On the right of a small robot, the rear of its clear plastic cover needs a fixing to the flat deck below. The deck offers two M3 clearance holes, one 13 mm behind the other. Measure from the front hole, on the deck's top. The cover's inner face is 12.0 mm outboard at a height of 12.5 mm, and leans inward by 3 degrees as it rises. There, 21 mm behind the datum, an M3 screw comes in square to the wall. It also clamps the foot of a thin wire tail and is driven from outside, with no access behind it once the cover is on. A board column ends 8.5 mm ahead of the datum, and a screw head begins 27.5 mm behind it. If the robot is lifted by its cover, this point may carry 10 N upward. Ten are needed a year.

The wall leans 3 degrees, so a square angle would touch it only along one edge and distort the plastic when the screw is tightened. I bend the upright to 87 degrees instead, and it lies flat on the wall.

It is 1.5 mm 5052 aluminium, cut by laser and bent once at a 1.5 mm inside radius. The space between column and screw head is 36 mm; the bracket takes 31 of it, from 5 mm ahead of the datum to 26 mm behind. The foot is 16 mm wide and has two 3.4 mm holes. The upright stands 22 mm high, which leaves metal all round the cover's screw.

That screw gets a 4.2 mm hole for a clinch nut, since nobody can reach behind. Lifting with 10 N, about 12 mm outboard of the foot's screws, gives 120 N mm. Across the two holes 24 mm of width remain, so the stress is only 13 MPa.

The part in FreeCAD (millimetres):

```python
"""Cover bracket right.

Its origin is on the deck's top, under the front end of the bend's outside; x runs inboard and y to the rear.
The front hole, from which the brief measures, is at (12.5, 5, 0). The places among the constants are the robot's own.
"""

import math
import FreeCAD as App
import Part
from FreeCAD import Vector

RIGHT = -1
SHEET_T, BEND_R = 1.5, 1.5
DECK_Z = 71.5
DECK_TOP = DECK_Z + SHEET_T
COVER_SCREW_Z = 85.5
COVER_SCREW_Y = 96
COVER_X = 58
COVER_T = 1.3
COVER_DRAFT = 3
BRACKET_FRONT, BRACKET_L, BRACKET_FOOT, BRACKET_TOP = 70, 31, 16, 95
BRACKET_SCREW_X, BRACKET_SCREW_YS = 44, (75, 88)
CLEAR_M3 = 3.4
CLINCH_HOLE = 4.2
Y, Z = Vector(0, 1, 0), Vector(0, 0, 1)


def rod(d, start, way, length):
    """A boss or a hole that runs from start along way."""
    return Part.makeCylinder(d / 2, length, start, way)


def polar(r, angle, centre=(0, 0)):
    return centre[0] + r * math.cos(math.radians(angle)), centre[1] + r * math.sin(math.radians(angle))


DRAFT = math.tan(math.radians(COVER_DRAFT))
BEND_OUTSIDE = BEND_R + SHEET_T
SIDE_X = COVER_X - COVER_T - DRAFT * (COVER_SCREW_Z - DECK_TOP) - 0.01
LEAN_COS, LEAN_SIN = polar(1, COVER_DRAFT)
SIDE_RISE = (COVER_SCREW_Z - DECK_TOP - BEND_OUTSIDE * (1 + LEAN_SIN)) / LEAN_COS
BRACKET_X = SIDE_X + BEND_OUTSIDE * (1 - LEAN_COS) + SIDE_RISE * LEAN_SIN


def side_wall(side):
    """The inside of the cover's wall at its rear screw: a point on it and the direction out."""
    return Vector(side * SIDE_X, COVER_SCREW_Y, COVER_SCREW_Z), Vector(side * LEAN_COS, 0, LEAN_SIN)


def bent_leg(side, foot, height, lean=0):
    """The section of a sheet that lies on z = 0 and of the flange bent up from it; its bend reaches 0, and the sheet lies inboard."""
    centre = (BEND_OUTSIDE, BEND_OUTSIDE)
    bend_end = 180 - lean
    bend_middle = (bend_end + 270) / 2

    def point(xz):
        return Vector(-side * xz[0], 0, xz[1])

    def on_bend(r, angle):
        return point(polar(r, angle, centre))

    def tip(r):
        return point(polar(height - BEND_OUTSIDE, 90 - lean, polar(r, bend_end, centre)))

    outside = Part.Arc(on_bend(BEND_OUTSIDE, 270), on_bend(BEND_OUTSIDE, bend_middle), on_bend(BEND_OUTSIDE, bend_end))
    flange = Part.makePolygon([on_bend(BEND_OUTSIDE, bend_end), tip(BEND_OUTSIDE), tip(BEND_R), on_bend(BEND_R, bend_end)])
    inside = Part.Arc(on_bend(BEND_R, bend_end), on_bend(BEND_R, bend_middle), on_bend(BEND_R, 270))
    sheet = Part.makePolygon([on_bend(BEND_R, 270), point((foot, SHEET_T)), point((foot, 0)), on_bend(BEND_OUTSIDE, 270)])
    return Part.Face(Part.Wire([outside.toShape()] + flange.Edges + [inside.toShape()] + sheet.Edges))


hand = RIGHT

wall_origin, wall_out = side_wall(hand)
bracket = bent_leg(hand, BRACKET_FOOT, BRACKET_TOP - DECK_TOP, COVER_DRAFT).extrude(Y * BRACKET_L)
for y in BRACKET_SCREW_YS:
    bracket = bracket.cut(rod(CLEAR_M3, Vector(hand * (BRACKET_SCREW_X - BRACKET_X), y - BRACKET_FRONT, 0), Z, SHEET_T))
clinch_start = wall_origin + wall_out - Vector(hand * BRACKET_X, BRACKET_FRONT, DECK_TOP)
bracket = bracket.cut(rod(CLINCH_HOLE, clinch_start, wall_out * -1, SHEET_T + 2))

result = bracket
Part.show(result)
```
